A wheelchair cushion has a fabric cover pulled down over foam and a plywood board. The cover ends 1 mm below the board's underside, and something has to hold its edge there so that it can't ride up as patients slide on and off.

The cover's lower edge measures 382 mm across by 408 mm fore and aft inside, with corners of 24 mm radius. The board is 6 mm thick and 2 mm smaller all round. Under it lie three 16 mm round bars, running across the seat, with their centres 171 mm and 39 mm ahead of the cushion's middle and 171 mm behind it. A separate lining, 1 mm thick, will close the middle of the underside. The board carries the sitter's weight; this part is only pressed between it and the bars. It is wiped daily. Quantity: 200 a year.

The edge needs a band that turns under the board and is held there. I cut a frame of 1 mm fabric with a die. Its outside follows the cover, 382 x 408 mm with 24 mm corners, and its band is 22 mm wide.

Each straight side has an 11 mm seam allowance, folded up and sewn inside the cover's edge. The allowances stop 1.5 mm short of the corner curves, since cloth folded round a 24 mm radius would bunch there.

The band is drawn under the board and stapled along its middle. At 22 mm its inner edge lies 182 mm from the cushion's middle at front and rear, while the outer bars reach 179 mm. The staples there stay clear of the bars. At the sides the bars cross the band, so the staples go between them: one at the cushion's middle, and others 70 and 140 mm ahead of it and behind it. With crowns 10 mm long, set fore and aft, they clear the bars by at least 18 mm. The fabric is as thick as the lining, so the bars bear on a level surface.

The model, in build123d:

```python
"""Seat hem. It is sewn to the cover, drawn under the board and stapled."""

from math import atan2, cos, degrees, dist, radians, sin, tan
from build123d import *

def polar(radius, angle, centre=(0, 0)):
    return centre[0] + radius * cos(radians(angle)), centre[1] + radius * sin(radians(angle))


def heading(a, b):
    return degrees(atan2(b[1] - a[1], b[0] - a[0]))


COVER_T = 1
CUSHION_CORNER = 24
SEAM, SEAM_R, SEAM_CLIP = 11, 1, 1.5  # a seam allowance, its fold and the clip at each end
HEM = 22
SEAT_PAD = (382, 408, 48)
UP = (Align.CENTER, Align.CENTER, Align.MIN)


def closed(runs):
    """A face from (start, middle, end) arcs or corners, with straight lines between them."""
    edges = []
    for (start, middle, end), following in zip(runs, runs[1:] + runs[:1]):
        if dist(start, end) > 1e-6:
            edges.append(Edge.make_three_point_arc(start, middle, end))
        if dist(end, following[0]) > 1e-6:
            edges.append(Edge.make_line(end, following[0]))
    face = Face(Wire(edges))
    return face if face.normal_at().Z > 0 else -face


def rounded(*corners):
    """A polygon of corners (x, y) or (x, y, radius)."""
    runs = []
    for before, corner, after in zip(corners[-1:] + corners[:-1], corners, corners[1:] + corners[:1]):
        here, radius = corner[:2], corner[2] if len(corner) > 2 else 0
        back, on = heading(here, before), heading(here, after)
        half = ((on - back + 180) % 360 - 180) / 2
        reach, inset = radius / tan(radians(abs(half))), radius / sin(radians(abs(half))) - radius
        runs.append((polar(reach, back, here), polar(inset, back + half, here), polar(reach, on, here)))
    return closed(runs)


def cushion_backing(width, length):
    """The cloth behind a cushion. Its four seam allowances are folded up and sewn inside the cover's edge."""
    t, fold = COVER_T, SEAM_R + COVER_T
    with BuildPart() as cloth:
        with BuildSketch():
            RectangleRounded(width, length, CUSHION_CORNER)
        extrude(amount=t)
        for k, (half, run) in enumerate([(length / 2, width / 2 - CUSHION_CORNER), (width / 2, length / 2 - CUSHION_CORNER)] * 2):
            side, root = Rot(0, 0, 90 * k), half - 2 * fold
            with Locations(side * Pos(0, half)):
                Box(2 * run, 2 * fold, t, align=UP, mode=Mode.SUBTRACT)
            section = rounded((root, 0), (half, 0, fold), (half, SEAM), (half - t, SEAM), (half - t, t, SEAM_R), (root, t))
            extrude(side * Plane.YZ.location * section, amount=run - SEAM_CLIP, both=True)
    return cloth.part


with BuildPart() as hem:
    add(cushion_backing(*SEAT_PAD[:2]))
    with BuildSketch():
        RectangleRounded(SEAT_PAD[0] - 2 * HEM, SEAT_PAD[1] - 2 * HEM, CUSHION_CORNER - HEM)
    extrude(amount=COVER_T, mode=Mode.SUBTRACT)

result = hem.part
```
